- Holds a speaker's rechargeable cell down in its plastic saddles, yet lets a workshop change it.
- Cell: Ø18.6, 69 long, 48 g. All sizes run from its axis, in mm.
- A foam pad, 22 × 14 × 2, goes between this part and the cell's crown, and should be squeezed by about a third.
- Two bosses, Ø7, stand 16 to either side of the axis at mid-length. Their faces are 10.65 from the axis toward this part, and they are piloted for 3.5 × 13 screws.
- Shocks of 50 g when the speaker is set down hard: 24 N from the cell.
- Indoors, beside a cell that warms in use.
- One per speaker, 60,000 a year.

With its flat face on the bosses, the strap lies 10.65 - 9.3 = 1.35 mm off the cell, so the 2 mm pad is squeezed by a third. No step or curve is needed.

It is a channel in ABS, 24 x 42 mm, with a 2.4 mm floor and 5 mm side ribs. At 24 N in the middle of the 32 mm span the bending moment is 24 x 32 / 4 = 192 N mm, which gives about 3 MPa at the ribs' tips. It therefore hardly bends and the pad keeps its squeeze.

The 19 mm between the ribs leaves room for the screw heads and a driver. Two 3.8 mm holes take the screws, with 10.6 mm of thread left for the bosses. The channel is open at both ends and pulls straight from a two-plate mould, gated into one side.

The model, in OpenSCAD:

```openscad
/*
Cell strap. A channel that presses the cell into its saddles through a foam pad.

z = 0 is the flat face on the bosses, 10.65 mm from the cell's axis; z points away from the cell, and y runs across it.
*/

$fn = 96;

WALL = 2.4;
CLEAR = 3.8;
STRAP_W = 24;
STRAP_PITCH = 32;
STRAP_RIB = 5;

length = STRAP_PITCH + 10;
corner = 1;
draft = 1;
eps = 0.01;

module strap() {
    height = WALL + STRAP_RIB;
    hull()
        for (x = [-1, 1], y = [-1, 1])
            translate([x * (STRAP_W / 2 - corner), y * (length / 2 - corner), 0])
                cylinder(h = height, r1 = corner, r2 = corner - height * tan(draft));
}

module channel() {
    depth = STRAP_RIB + eps;
    bottom = STRAP_W / 2 - WALL;
    top = bottom + depth * tan(draft);
    translate([0, 0, WALL])
        rotate([90, 0, 0])
            linear_extrude(height = length + 2 * eps, center = true)
                polygon([[-bottom, 0], [bottom, 0], [top, depth], [-top, depth]]);
}

difference() {
    strap();
    channel();
    for (y = [-1, 1])
        translate([0, y * STRAP_PITCH / 2, -eps])
            cylinder(h = WALL + 2 * eps, d = CLEAR);
}
```
